- Carries one finger of a parallel gripper and slides 4 mm outward (+x) to open.
- Datum: the body's jaw face, z 0, and the gripper's centre, x 0, closed. The opposite jaw fills x < 0.
- Guide: hard-coated T-slot, neck 8 wide, ledges z 4.5, head 15 wide, roof z 11, ending at x 25.
- A cover plate fills z -1 to 0.5 up to x 9.
- Drive: a wedge's T-hook 5.8 wide and 2.72 thick, on a web 2.6 wide and 2.5 long from a core also 5.8 wide, at 40° to z; its inner face passes x 8.25 at z 11. It enters from below with the jaw 6.4 out.
- Finger: two M3 at x 13.4 and 21.4, with Ø5 centring sleeves, and a Ø1.5 pin hole, 3 deep, midway between them.
- A switch dog, 4.1 wide and 5 long, round below about z 8.7, adjusts by 3 mm on an M1.6 screw and locks from the side.
- Load: 125 N, 50 mm below the finger face.
- 2,000 a year; no wire erosion.

A 50 mm finger tips the jaw hard in its slot, so guided length matters most. The jaw runs from x 0.5 to 25, and 20.5 mm stays in the slot when open. It is 16MnCr5, milled soft, case-hardened, then ground on the guide faces with 0.04 mm of play. A relief 0.7 mm high between neck and head gives the grinding wheel room.

The slanted recess can't be wire-cut after hardening, so it is milled to size before. It is 6 mm wide and 2.8 mm deep, behind lips 2.2 mm thick with a 3.2 mm throat. A step under the inner end opens it to the rising hook.

The finger pad stands 1.5 mm below the body and starts at x 9.8, so jaw and finger clear the plate. Two seats, 5 mm across and 1.3 mm deep, take the centring sleeves over the M3 threads. The dog's bed is 4.2 mm wide and 8 mm long, with an M1.6 thread at its end and an M2 one from the side.

The part in FreeCAD (millimetres):

```python
"""Jaw."""

import FreeCAD as App
import Part
from FreeCAD import Vector
from math import cos, radians, tan

PITCH = {1.6: 0.35, 2: 0.4, 2.5: 0.45, 3: 0.5, 4: 0.7, 5: 0.8}  # ISO 261 coarse threads
DRILL_ANGLE = 140
BREAK = 0.2
LEAD_IN = 0.3
GUIDE_L = 50
NECK_W, NECK_H, SLOT_W, SLOT_TOP = 8, 4.5, 15, 11  # each ledge bears over a width of 3.1
GUIDE_PLAY = 0.04
HEAD_GAP = 0.1
SLOPE = 40
RATIO = tan(radians(SLOPE))
HOOK_X = 8.2  # where the closed jaw's pulling face meets the top of the slot
LIP_T, RECESS_T, RECESS_W, THROAT_W = 2.2, 2.8, 6, 3.2  # slanted T-recess in the jaw
ENTRY_X, ENTRY_Z = 4.6, 2.4  # a step under the jaw's inner end opens the recess to the rising hook and blunts the lips
PLATE_SUNK = 0.5
PLATE_GAP = 0.3
JAW_IN, JAW_OUT, PAD_IN, PAD_PROUD = 0.5, GUIDE_L / 2, 9.8, 1.5
RELIEF_W, RELIEF_DEEP = 0.7, 0.1  # for the grinding wheel, between neck and head
JAW_LOW = PLATE_SUNK + PLATE_GAP
JAW_NECK_W, JAW_W = NECK_W - GUIDE_PLAY, SLOT_W - 2 * HEAD_GAP
JAW_SHOULDER, JAW_TOP = NECK_H + GUIDE_PLAY / 2, SLOT_TOP - GUIDE_PLAY / 2
FINGER_X, FINGER_PITCH, FINGER_M, FINGER_DEEP = 17.4, 8, 3, 6
PIN_HOLE_D, PIN_HOLE_DEEP = 1.5, 3
SLEEVE_D = 5
SLEEVE_SEAT = 1.3
DOG_Z = 8.7
DOG_SLOT_W = 4.2
DOG_L = 5
DOG_RANGE = 3
DOG_M = 1.6
DOG_THREAD = 5.2
DOG_SEAT_X = JAW_OUT - DOG_L - DOG_RANGE
LOCK_X = 21.8
LOCK_M = 2
SIDES = (1, -1)
FINGERS = [Vector(FINGER_X + s * FINGER_PITCH / 2, 0, -PAD_PROUD) for s in SIDES]


def tap_drill(m):
    return round(m - PITCH[m], 2)


def tap_drill_depth(m, depth):
    return depth + 1.6 * PITCH[m]


def tap_mouth(m):
    return 1.08 * m


def drill_point(d):
    return d / 2 / tan(radians(DRILL_ANGLE / 2))


def slope_x(z, off=0.0):
    """x at height z of the slanted plane that lies off outside the jaw's pulling face."""
    return HOOK_X + (z - SLOT_TOP) * RATIO + off / cos(radians(SLOPE))


def slope_band(inner, outer):
    """The strip between two slanted planes, through the height of the guide."""
    low, high = -PAD_PROUD, SLOT_TOP + 1
    return [(slope_x(low, inner), low), (slope_x(low, outer), low), (slope_x(high, outer), high), (slope_x(high, inner), high)]


def bored(at, way, d, depth):
    return [Part.makeCylinder(d / 2, depth, at, way)]


def drilled(at, way, d, depth):
    return bored(at, way, d, depth) + [Part.makeCone(d / 2, 0, drill_point(d), at + way * depth, way)]


def sunk(at, way, d):
    return [Part.makeCone(d / 2, 0, d / 2, at, way)]


def tapped(at, way, m, depth):
    return drilled(at, way, tap_drill(m), tap_drill_depth(m, depth)) + bored(at, way, m, depth) + sunk(at, way, tap_mouth(m))


def block(width, corner, low, high):
    """A bar over the jaw's full length, with chamfered upright edges."""
    x0, x1, y = JAW_IN, JAW_OUT, width / 2
    points = [
        (x0 + corner, -y), (x1 - corner, -y), (x1, -y + corner), (x1, y - corner),
        (x1 - corner, y), (x0 + corner, y), (x0, y - corner), (x0, -y + corner),
    ]
    outline = Part.makePolygon([Vector(px, py, low) for px, py in points + points[:1]])
    return Part.Face(outline).extrude(Vector(0, 0, high - low))


length = JAW_OUT - JAW_IN

# Head, relief and neck of the T, with the steps that pass the cover plate and let the hook in
head = block(JAW_W, 2 * LEAD_IN, JAW_SHOULDER, JAW_TOP)
head = head.makeChamfer(LEAD_IN, [e for e in head.Edges if e.CenterOfMass.z > JAW_TOP - 0.01])
head = head.makeChamfer(BREAK, [e for e in head.Edges if e.CenterOfMass.z < JAW_SHOULDER + 0.01])
relief_w = JAW_NECK_W - 2 * RELIEF_DEEP
relief = Part.makeBox(
    length - 2 * LEAD_IN, relief_w, RELIEF_W, Vector(JAW_IN + LEAD_IN, -relief_w / 2, JAW_SHOULDER - RELIEF_W)
)
neck = block(JAW_NECK_W, LEAD_IN, -PAD_PROUD, JAW_SHOULDER - RELIEF_W)
jaw = head.fuse(relief).fuse(neck).removeSplitter()

cuts = []
for x, z in ((PAD_IN, JAW_LOW), (ENTRY_X, ENTRY_Z)):
    cuts.append(Part.makeBox(2 * x, JAW_W, z + PAD_PROUD, Vector(-x, -JAW_W / 2, -PAD_PROUD)))

# Slanted T-recess: room for the wedge's core, the throat between the lips, room for the hook.
# It is milled to size before hardening instead of wire-cut after it
for inner, outer, width in ((-HOOK_X, -LIP_T, RECESS_W), (-LIP_T, 0, THROAT_W), (0, RECESS_T, RECESS_W)):
    band = [Vector(x, -width / 2, z) for x, z in slope_band(inner, outer)]
    cuts.append(Part.Face(Part.makePolygon(band + band[:1])).extrude(Vector(0, width, 0)))

# Finger face
up = Vector(0, 0, 1)
for finger in FINGERS:
    cuts += tapped(finger, up, FINGER_M, FINGER_DEEP)
    cuts += bored(finger, up, SLEEVE_D, SLEEVE_SEAT)
    cuts += sunk(finger, up, SLEEVE_D + 2 * BREAK)
cuts += drilled(Vector(FINGER_X, 0, -PAD_PROUD), up, PIN_HOLE_D, PIN_HOLE_DEEP)

# Bed of the trip dog and its two threads
r = DOG_SLOT_W / 2
left, right = Vector(DOG_SEAT_X, -r, DOG_Z), Vector(DOG_SEAT_X, r, DOG_Z)
bottom = Part.Arc(left, Vector(DOG_SEAT_X, 0, DOG_Z - r), right).toShape()
walls = Part.makePolygon([right, Vector(DOG_SEAT_X, r, SLOT_TOP), Vector(DOG_SEAT_X, -r, SLOT_TOP), left])
cuts.append(Part.Face(Part.Wire([bottom] + walls.Edges)).extrude(Vector(JAW_OUT - DOG_SEAT_X, 0, 0)))

dog, inward = Vector(JAW_OUT, 0, DOG_Z), Vector(-1, 0, 0)
cuts += bored(dog, inward, DOG_M, JAW_OUT - DOG_SEAT_X + DOG_THREAD)
cuts += drilled(dog, inward, tap_drill(DOG_M), JAW_OUT - DOG_SEAT_X + tap_drill_depth(DOG_M, DOG_THREAD))

lock, across = Vector(LOCK_X, -JAW_W / 2, DOG_Z), Vector(0, 1, 0)
cuts += bored(lock, across, LOCK_M, JAW_W / 2)
cuts += sunk(lock, across, tap_mouth(LOCK_M))

for tool in cuts:
    jaw = jaw.cut(tool)

result = jaw.removeSplitter()
Part.show(result)
```
